Two cable connectors, up to 32 g each, must stand by themselves inside a gimbal's housing while the lid is off, so that they can be wired short; this part holds them. Seen from above with the housing's axis as origin, it rests on two posts with M3 threads in their ends at (±38, -38), and the connectors stand at (±23, -72), each with an 18 mm shoulder that sits on the part and, below that, a 14 mm tail 3.7 mm long with a flat 6.3 mm from its centre on the +y side. The lid later draws the connectors up and may shift them 0.3 mm sideways; shocks reach 10 g, temperatures -70 to +50 °C, and 20 are needed a year.

The load is only 0.064 kg × 10 g, about 6 N, so a flat plate does. It is laser-cut from 2 mm 6061 sheet, which is thinner than the 3.7 mm tails, so the flats engage fully.

Three strips 12 mm wide join post to connector, connector to connector, and connector to post. Round each connector they widen to a 24 mm eye, which leaves 4.6 mm of metal beside the hole.

The holes copy the tail with its flat, so a centred connector turns only about 9° either way while it is wired; pushed hard away from the flat, it could slip past. They are 0.4 mm larger all round, which covers the 0.3 mm that the lid may shift them. The 18 mm shoulder still overlaps the hole by 1.6 mm when centred. Inner corners have a 4 mm radius.

The part in CadQuery (millimetres):

```python
"""Connector holder."""

import math
import cadquery as cq

CLEAR = {2.5: 2.9, 3: 3.4, 4: 4.5, 5: 5.5}


def polar(r, angle):
    return (r * math.cos(math.radians(angle)), r * math.sin(math.radians(angle)))


AZ_OUTER_D = 107.5
SOCKETS = [(-23, -72), (23, -72)]
SOCKET_TAIL = (7, 6.3)
HOLDER_WAYS = (225, 315)
HOLDER_T = 2
HOLDER_W = 12
HOLDER_EYE_R = 12
HOLDER_PLAY = 0.4
HOLDER_POSTS = [polar(AZ_OUTER_D / 2, way) for way in HOLDER_WAYS]


def arm(start, end):
    """A round-ended bar between two points."""
    dx, dy = end[0] - start[0], end[1] - start[1]
    middle = ((start[0] + end[0]) / 2, (start[1] + end[1]) / 2, 0)
    return (
        cq.Workplane("XY", origin=middle)
        .slot2D(math.hypot(dx, dy) + HOLDER_W, HOLDER_W, math.degrees(math.atan2(dy, dx)))
        .extrude(HOLDER_T)
    )


def flatted(radius, flat, play=0):
    r, y = radius + play, flat + play
    x = math.sqrt(r**2 - y**2)
    return cq.Workplane("XY").moveTo(-x, y).threePointArc((0, -r), (x, y)).close().extrude(HOLDER_T)


part = cq.Workplane("XY").pushPoints(SOCKETS).circle(HOLDER_EYE_R).extrude(HOLDER_T)
for start, end in (SOCKETS, *zip(HOLDER_POSTS, SOCKETS)):
    part = part.union(arm(start, end))

# The inward corners, where the arms meet the eyes
part = part.edges("|Z").filter(lambda e: e.Center().y < -50).fillet(4)

for x, y in SOCKETS:
    part = part.cut(flatted(*SOCKET_TAIL, HOLDER_PLAY).translate((x, y, 0)))
part = part.cut(cq.Workplane("XY").pushPoints(HOLDER_POSTS).circle(CLEAR[3] / 2).extrude(HOLDER_T))

result = part
```
